Two pivots at the outer end of a parallelogram arm each need a pin, 300 a year in all. Each pin passes through a fork whose outer faces are 140 mm apart. From the middle plane, the fork supports it from 41 to 70 mm on each side, in holes reamed to 25.03 mm. Between them sit two ball bearings of 25 mm bore, centred 29.7 mm either side of the middle. Each bearing may load the pin with 10 kN as the arm swings through 60°. An M10 x 25 screw with a washer 30 mm across and 2.5 mm thick must hold the pin at each end.

The bearings and reamed holes want a straight, accurate 25 mm surface. Hardened shaft is sold ground to h6, so the shop only faces, chamfers and taps it, and no grinding is needed.

At 140 mm the pin ends flush with the fork. Each 30 mm washer then overlaps the fork by 2.5 mm all round and traps the pin without a shoulder or groove. The M10 threads are 26 mm deep, for screws that enter 22.5 mm.

The bearing load acts 11.3 mm from the nearest support. That gives 10,000 x 11.3 = 113 N m, and 74 MPa on a 25 mm round, low for this steel. Chamfers of 1 mm lead the pin through the bearings and shims.

CAD program (OpenSCAD, mm):

```openscad
// Elbow pin.

$fn = 96;

PITCH = 1.5;  // M10
LEAD_IN = 0.5;
PIN_D = 25;
PIN_THREAD = 26;
ELBOW_IN = 62;
ELBOW_T = 8;
eps = 0.01;

d = PIN_D;
half = ELBOW_IN + ELBOW_T;
m = 10;
thread = PIN_THREAD;

// A hole from the origin down z.
module bored(d, depth) {
    translate([0, 0, -depth])
        cylinder(d = d, h = depth + eps);
}

// A blind thread, drilled three pitches deeper.
module tapped(m, depth) {
    bored(m, depth);
    bored(m - PITCH, depth + 3 * PITCH);
}

// A cylinder centred on the origin, with both rims chamfered.
module chamfered_rod(d, h, c) {
    r = d / 2;
    rotate_extrude()
        polygon([
            [0, -h / 2],
            [r - c, -h / 2],
            [r, -h / 2 + c],
            [r, h / 2 - c],
            [r - c, h / 2],
            [0, h / 2]
        ]);
}

difference() {
    chamfered_rod(d, 2 * half, 2 * LEAD_IN);
    for (a = [0, 180])
        rotate([a, 0, 0])
            translate([0, 0, half])
                tapped(m, thread);
}
```
